The rear castor of a small test vehicle is taller than the space under its floor. Its mounting plate therefore stands above the floor on two supports, one on each side. We need the pair, for one vehicle.

- Height between the floor's top and the mounting plate's underside: 72 mm, equal on both sides.
- M8 screws come up through the floor and reach 17 mm above it. Others come down through the plate and reach 13 mm below it. Both pairs are 68 mm apart, along a line 110 mm from the castor's swivel axis.
- The floor's opening for the castor ends 80 mm from that axis, and the support must stand on the floor beside it.
- Load: the castor carries about 200 N, shared by both.
- The castor's plate must not rock.

Only the height has to be exact, which suits sawn flat bar: 6061-T6, 24 mm thick and 116 mm long, with just the two bearing faces milled, to 72 mm. The sawn ends and the bar's own sides touch nothing and stay as they are.

Each bearing face has two M8 threads, 20 mm deep, so neither the 17 mm nor the 13 mm screw reaches the bottom. The holes from above and below share the same lines, and about 24 mm of solid metal remains between them.

Stress doesn't size this piece, as 100 N on a face of 116 x 24 mm is next to nothing. Its footprint is there against rocking. The face runs 24 mm past each screw, and the 24 mm thickness leaves 8 mm beside each thread. The inner side stands 98 mm from the swivel axis, 18 mm clear of the floor's opening.

CAD program (FreeCAD, mm):

```python
"""Castor block."""

import FreeCAD as App
import Part
from FreeCAD import Vector

SKIRT = 22  # lower edge of the walls above the ground
FLOOR_T = 8
SCREW_EDGE = 10  # screw lines from the walls' upper and lower edges
SEAM_Z = SKIRT + SCREW_EDGE
BELLY = SEAM_Z - FLOOR_T / 2
DECK = BELLY + FLOOR_T
BRIDGE_Z = 108
BLOCK_T, BLOCK_L, BLOCK_H = 24, 116, BRIDGE_Z - DECK
BLOCK_PITCH, BLOCK_TAP = 68, 20
PITCH = {3: 0.5, 4: 0.7, 5: 0.8, 6: 1, 8: 1.25}
CORE = {3: 2.5, 4: 3.3, 5: 4.2, 6: 5, 8: 6.8}
RUN_OUT = 3  # pitches drilled past a blind thread
Z = Vector(0, 0, 1)


def ends(middle, length, margin):
    return (middle - length / 2 + margin, middle + length / 2 - margin)


def blind_taps(shape, taps):
    for mouth, way, size, depth in taps:
        shape = shape.cut(Part.makeCylinder(size / 2, depth, mouth, -way))
        shape = shape.cut(Part.makeCylinder(CORE[size] / 2, depth + RUN_OUT * PITCH[size], mouth, -way))
    return shape


spacer = Part.makeBox(BLOCK_L, BLOCK_T, BLOCK_H, Vector(-BLOCK_L / 2, -BLOCK_T / 2, 0))
spacer = blind_taps(
    spacer,
    [(Vector(x, 0, z), way, 8, BLOCK_TAP) for x in ends(0, BLOCK_PITCH, 0) for z, way in ((0, -Z), (BLOCK_H, Z))],
)

result = spacer
Part.show(result)
```
